- Closes the underside of a crawler drill rig's welded hull against rock and mud. It carries no working load, but scrapes over stones.
- Datum: hull centre line x = 0, track middle y = 0, hull's lower edge z = 0.
- Hull walls to be welded to it: sides with outer faces at x = ±315, ends with outer faces at y = -970 and 680. Four cross tubes, 100 wide and 80 high, also rest on it and are welded to it. They run right across the hull, with their middles at y = -620, -260, 110 and 620.
- Drive boxes stand from x = ±346 outward beyond y = 585.
- Four motor bolts are driven from below, at x = -194.5 and 84.5, y = -443 and -722; allow 45 mm for the socket.
- An oil tank's drain boss, 50 across, comes down at (100, 500). Its plug ends at z = -5 and must be shielded yet reachable.
- Nothing may hang below z = -15. Water must run out of the hull.
- 80 a year.

This is a flat shield with access holes, so I laser-cut it from S355 plate and weld it to the hull, with which it is painted.

The drain plug settles the thickness. Its head ends 5 below the hull's edge; 6 mm plate covers it by 1, and 5 mm would leave it flush with the stones.

The plate is 650 wide and runs from y = -980 to 680. That gives a 10 mm ledge for a fillet weld along both sides and the near end, and stays 21 clear of the drive boxes. At the far end it is flush with the wall. The corners have a radius of 10.

Four 50 mm holes under the motor bolts let the socket through and drain the two bays that they lie in. A 70 mm hole round the drain boss leaves 10 all round, and drains a third.

The cross tubes part the hull's floor into four bays, and the one from y = -210 to 60 has neither motor bolts nor drain boss: without a hole of its own it would hold water up to 80 deep, some 13 L. A fifth 50 mm hole, in its middle at (0, -75), drains it.

The part in FreeCAD (millimetres):

```python
"""Belly plate. z = 0 is its underside, 6 below the hull's lower edge."""

import FreeCAD as App
import Part
from FreeCAD import Vector

HULL_HALF = 315
HULL_Y = (-970, 680)
MOTOR_X = -55
MOTOR_FACE = -322
MOTOR_FEET = [(MOTOR_X + s * 139.5, MOTOR_FACE - 121 - k * 279) for s in (-1, 1) for k in (0, 1)]
TANK_DRAIN_AT = (100, 500)
TANK_DRAIN_BOSS = (40, 50, 8)
BAY_DRAIN_AT = (0, -75)


def holes(d, places):
    """Through holes along z at (x, y) points."""
    return [Part.makeCylinder(d / 2, 8, Vector(x, y, -1)) for x, y in places]


plate = Part.makeBox(
    2 * (HULL_HALF + 10), HULL_Y[1] - HULL_Y[0] + 10, 6, Vector(-HULL_HALF - 10, HULL_Y[0] - 10, 0)
)
plate = plate.makeFillet(10, [e for e in plate.Edges if e.BoundBox.ZLength > 5])
plate = plate.cut(holes(50, MOTOR_FEET))  # for the driver; they also drain the two bays that they lie in
plate = plate.cut(holes(50, [BAY_DRAIN_AT]))  # drains the bay that has no other hole
plate = plate.cut(holes(TANK_DRAIN_BOSS[1] + 20, [TANK_DRAIN_AT]))  # the tank's plug lies sunk in it

result = plate
Part.show(result)
```
